- Encloses the coil springs of a robot arm's balancer, and spaces its front head from its drum.
- Drum end: a round seat of 306 mm bore, 6 mm deep.
- Head end: a flat steel plate, 350 mm ahead of the drum's face.
- Inside: a spring of 285 mm outside diameter, which swells slightly when pressed and must not rub.
- Outside: four tie rods of 16 mm on a 345 mm circle.
- Load: the springs push the head away with up to 32 kN. The tie rods are tightened beyond that, and this part bears the clamping force endwise.
- Indoors, in dust; knocks from outside.
- 60 a year.

A plain tube does everything here: it spaces, encloses and centres itself in the drum's seat. I take 305 mm outside diameter, which leaves 1 mm of play in the seat and 12 mm to the tie rods. The length is 350 + 6 = 356 mm, so the tube stands on the floor of the seat.

With a 3 mm wall the bore is 299 mm, 7 mm clear of the spring all round. The section is π x 302 x 3 = 2,850 mm². Even at 64 kN, twice the spring force, it sees only 22 MPa.

Welded tube in S235 is not stocked at 305 mm: the standard sizes on either side are 273 and 323.9 mm. So 3 mm sheet in S235, cut to 356 x 949 mm (π x 302), is rolled, butt-welded along its seam and painted. The bead is ground flush outside, so that the tube enters the drum's seat. Mild steel also lets the head be welded on, so that both go onto the springs as one piece. No machining is needed.

The part in FreeCAD (millimetres):

```python
"""Spring case.

Its drum end lies on Z = 0, the floor of the drum's seat, 6 mm behind the drum's face; Z runs toward the head.
DRUM_FRONT and BALANCER_HEAD_AT are measured along the balancer's axis from its trunnions.
"""

import FreeCAD as App
import Part
from FreeCAD import Vector

DRUM_FRONT = 90
CASE_TUBE = 305
CASE_WALL = 3
CASE_SINK = 6
BALANCER_HEAD_AT = 440
CASE_LENGTH = BALANCER_HEAD_AT - DRUM_FRONT + CASE_SINK


def make_spring_case():
    tube = Part.makeCylinder(CASE_TUBE / 2, CASE_LENGTH)
    bore = Part.makeCylinder(CASE_TUBE / 2 - CASE_WALL, CASE_LENGTH)
    return tube.cut(bore)


result = make_spring_case()
Part.show(result)
```
